- Peg under a robot's turning column. At the end of travel it strikes a swinging steel dog from either side and pushes it against an abutment.
- Datum: the seat face in the column, facing down, 190 mm from the turning axis.
- Column: reamed hole 46 H7 through a boss 65 mm high. The seat face lies in a pocket 56.2 mm across and 5.5 mm deep. Fastening is reached only from the boss's top, where a washer 56 mm across and 5 mm thick spans the hole.
- Dog: pivot 366 mm below the datum, 357 mm long. Its flanks lean 12.4° to its centreline, and it swings 9.5° each way.
- A sheet guard stands 34 mm outward of the peg's axis, from 9 mm below the datum.
- Load: 45 kN sideways at full drive torque, repeatedly; 130 kN once in a crash, without bending.
- 1,000 a year.

The dog's flank leans 12.4 + 9.5 = 21.9° when it is struck. A cone with a half angle of 21.4° lies almost flush along it, and being round it works from both sides without being aligned.

The cone runs from 56 to 34 mm and ends 36 mm below the seat. An 8 mm collar brings its start out of the 5.5 mm pocket, and it stays 6 mm clear of the guard.

A 46 mm shank, 64 mm long, takes the side load in the boss, so the M16 screw in its end only holds it up. With 130 kN at the tip the shank sees 130,000 × 36 / 9,550 = 490 MPa. Structural steel S355 would bend, so I turn it from tempered 42CrMo4 bar. At 45 kN the stress is 170 MPa. The shank is 1 mm shorter than the boss, so the screw pulls the collar home.

CAD program (CadQuery, mm):

```python
"""Stop cone. Its flank lies along the swung dog's, and its shank takes the load off its screw.

Drawn upside down: z = 0 is the seat face, and +z points down from the column.
"""

import math
import cadquery as cq

SLIP = 0.04
PITCH = {3: 0.5, 4: 0.7, 5: 0.8, 6: 1, 8: 1.25, 10: 1.5, 12: 1.75, 16: 2, 20: 2.5}
TAP_DRILL = {3: 2.5, 4: 3.3, 5: 4.2, 6: 5, 8: 6.8, 10: 8.5, 12: 10.2, 16: 14, 20: 17.5}
CONE_D = 56
CONE_TIP = 34
CONE_COLLAR = 8
CONE_H = 36
CONE_SHANK = 46
CONE_SHANK_H = 64
SCREW_D = 16
SCREW_DEPTH = 30


def turned(profile):
    """Revolves (radius, height) points about the z axis."""
    return cq.Workplane("XZ").polyline(profile).close().revolve(360, (0, 0, 0), (0, 1, 0))


def tapped(d, depth, start):
    """The room of a tapped hole that runs up from z = start, with its drill point."""
    r, drill_r = d / 2, TAP_DRILL[d] / 2
    drill_end = start + depth + 2 * PITCH[d]
    return turned([
        (0, start),
        (r, start),
        (r, start + depth),
        (drill_r, start + depth),
        (drill_r, drill_end),
        (0, drill_end + drill_r * math.tan(math.radians(20))),
    ])


edge = 0.5
shank_r = CONE_SHANK / 2 - SLIP

# 130 kN on its tip give 490 MPa in the shank; in the column they bruise the mouth of its hole, and stay under 130 MPa in the plate round its boss
cone = turned([
    (0, -CONE_SHANK_H),
    (shank_r - edge, -CONE_SHANK_H),
    (shank_r, -CONE_SHANK_H + edge),
    (shank_r, 0),
    (CONE_D / 2 - edge, 0),
    (CONE_D / 2, edge),
    (CONE_D / 2, CONE_COLLAR),
    (CONE_TIP / 2, CONE_H),
    (0, CONE_H),
])
cone = cone.cut(tapped(SCREW_D, SCREW_DEPTH, -CONE_SHANK_H))

result = cone
```
